An electronics box on a robot's column needs closing against wood dust and washing water. The box is milled aluminium, 140 x 192 mm outside with 8 mm corners. Its opening of 117 x 168 leaves a flat rim 11 to 12 mm wide, which can be tapped wherever you like. A rubber gasket 1.5 mm thick covers the rim. Service staff open the box now and then. Yearly number: 1,500.

What keeps water out is even pressure on the gasket, so the screws matter more than the plate. I use ten M4: three along each short side and two more on each long side. No gap between neighbours is over 66 mm, which keeps a thin plate flat on the rubber. The holes are 4.5 wide and lie over the rim, inside the outline.

The lid itself is a flat plate with the box's own outline, 140 x 192, so no edge stands out to catch cables. It is 5052 aluminium 3 mm thick, which will not rust when the coating gets scratched. Laser cutting makes outline and holes in one pass with no bends, and tumbling rounds the edges before powder coating.

CAD program (build123d, mm):

```python
"""Box lid."""

import math
from typing import NamedTuple
from build123d import *

FLIP = Rot(180, 0, 0)
PITCH = {3: 0.5, 4: 0.7, 5: 0.8, 6: 1, 8: 1.25, 10: 1.5, 12: 1.75, 16: 2, 20: 2.5, 24: 3}
CLEAR = {3: 3.4, 4: 4.5, 5: 5.5, 6: 6.6, 8: 9, 10: 11, 12: 13.5, 16: 17.5, 24: 26}


def grid(place, xs, ys):
    return [place * Pos(x, y) for x in xs for y in ys]


def outline(points):
    """A closed wire through (x, y) or (x, y, corner radius)."""
    corners = []
    for k, point in enumerate(points):
        here, before, after = (Vector(*p[:2]) for p in (point, points[k - 1], points[(k + 1) % len(points)]))
        if len(point) == 2:
            corners.append([here])
            continue
        a, b = (before - here).normalized(), (after - here).normalized()
        half = math.radians(a.get_angle(b)) / 2
        reach, sag = point[2] / math.tan(half), point[2] / math.sin(half) - point[2]
        corners.append([here + a * reach, here + (a + b).normalized() * sag, here + b * reach])
    edges = []
    for corner, following in zip(corners, corners[1:] + corners[:1]):
        if len(corner) == 3:
            edges.append(Edge.make_three_point_arc(*corner))
        if (following[0] - corner[-1]).length > 1e-6:
            edges.append(Edge.make_line(corner[-1], following[0]))
    return Wire(edges)


def oblong(x0, x1, y0, y1, radius=0):
    return [(x, y, radius) if radius else (x, y) for x, y in ((x0, y0), (x1, y0), (x1, y1), (x0, y1))]


def pad(points, z0, z1, place=Location(), mode=Mode.ADD):
    """Extrudes an outline from z0 to z1 of a place."""
    face = place * Pos(0, 0, z0) * Face(outline(points))
    extrude(face, z1 - z0, dir=Plane(place).z_dir, mode=mode)


def turn(points, place=Location(), mode=Mode.ADD, arc=360):
    """Revolves an outline of (radius, z) about the z axis of a place."""
    plane = Plane(place)
    revolve(place * Rot(90, 0, 0) * Face(outline(points)), Axis(plane.origin, plane.z_dir), arc, mode=mode)


def disc(d, z0, z1, place=Location(), mode=Mode.ADD, bore=0):
    turn(oblong(bore / 2, d / 2, z0, z1), place, mode)


class Holes(NamedTuple):
    """Like holes. Each place lies in a mouth, with z out of the metal."""
    places: list
    d: float
    depth: float
    kind: str = "drill"  # drill, ream, tap (blind) or tap through
    sink: tuple = ()  # counterbore: diameter, depth
    pitch: float = 0  # of a fine thread
    countersink: float = 0

    @property
    def lead(self):
        return self.pitch or PITCH[self.d]

    @property
    def drilled(self):
        """Diameter and depth of the drill."""
        if self.kind == "tap":
            return self.d - self.lead, self.depth + 2.5 * self.lead
        return self.d - (self.lead if self.kind == "tap through" else 0), self.depth


def at(place, x=0, y=0, z=0):
    return tuple((place * Pos(x, y, z)).position)


def along(place, x=0, y=0, z=1):
    return tuple((place * Pos(x, y, z)).position - place.position)


class Channel(NamedTuple):
    """A sheet with parallel bends. Its flat lies on z = 0 with the bends along y; x = 0 lies on the leg that stays flat."""
    thickness: float
    legs: list  # straight lengths, from -x to +x
    angles: list  # between them, folded up positive
    still: int  # the leg that stays flat; it starts at x = 0
    shapes: list  # for each leg an outline in (along, y), or a (from, to) span of y
    cuts: list  # (leg, outline) windows and (leg, along, y, d) holes
    radius: float

    def places(self):
        """Where each leg starts; z runs through the sheet."""
        places = {self.still: Location()}
        for k in range(self.still, len(self.angles)):
            places[k + 1] = places[k] * Pos(self.legs[k], 0) * self.fold(self.angles[k])
        for k in range(self.still - 1, -1, -1):
            places[k] = places[k + 1] * self.fold(self.angles[k]).inverse() * Pos(-self.legs[k], 0)
        return [places[k] for k in range(len(self.legs))]

    def pivot(self, angle):
        return self.thickness + self.radius if angle > 0 else -self.radius

    def fold(self, angle):
        return Pos(0, 0, self.pivot(angle)) * Rot(0, -angle, 0) * Pos(0, 0, -self.pivot(angle))

    def shape(self, k):
        return oblong(0, self.legs[k], *self.shapes[k]) if isinstance(self.shapes[k], tuple) else self.shapes[k]

    def span(self, k):
        """The width of the bend after leg k."""
        ys = [p[1] for p in self.shape(k) if p[0] == self.legs[k]]
        return min(ys), max(ys)

    def spot(self, k, x, y, top=True):
        return self.places()[k] * (Pos(x, y, self.thickness) if top else Pos(x, y) * FLIP)


BOX_WIDE = 70
BOX_OUTLINE = oblong(-BOX_WIDE, BOX_WIDE, -96, 96, 8)
BOX_HEIGHT = 42
LID_THICK = 3
lid_holes = Holes(grid(Pos(0, 0, BOX_HEIGHT), (-62, 0, 62), (-90, 90)) + grid(Pos(0, 0, BOX_HEIGHT), (-64.5, 64.5), (-33, 33)), 4, 12, "tap")  # close enough to keep the lid flat on its gasket
LID_SHEET = Channel(LID_THICK, [0], [], 0, [BOX_OUTLINE], [(0, *at(place)[:2], CLEAR[4]) for place in lid_holes.places], 0)
sheet = LID_SHEET

with BuildPart() as part:
    places = sheet.places()
    for k, place in enumerate(places):
        pad(sheet.shape(k), 0, sheet.thickness, place)
        if k < len(sheet.angles):
            end, angle = place * Pos(sheet.legs[k], 0), sheet.angles[k]
            edge = end * Rot(90, 90, 0) * Face(outline(oblong(*sheet.span(k), 0, sheet.thickness)))
            revolve(edge, Axis(at(end, z=sheet.pivot(angle)), along(end, 0, -math.copysign(1, angle), 0)), abs(angle))
    for leg, *cut in sheet.cuts:
        if len(cut) == 1:
            pad(cut[0], 0, sheet.thickness, places[leg], Mode.SUBTRACT)
        else:
            disc(cut[2], 0, sheet.thickness, places[leg] * Pos(*cut[:2]), Mode.SUBTRACT)

result = part.part
```
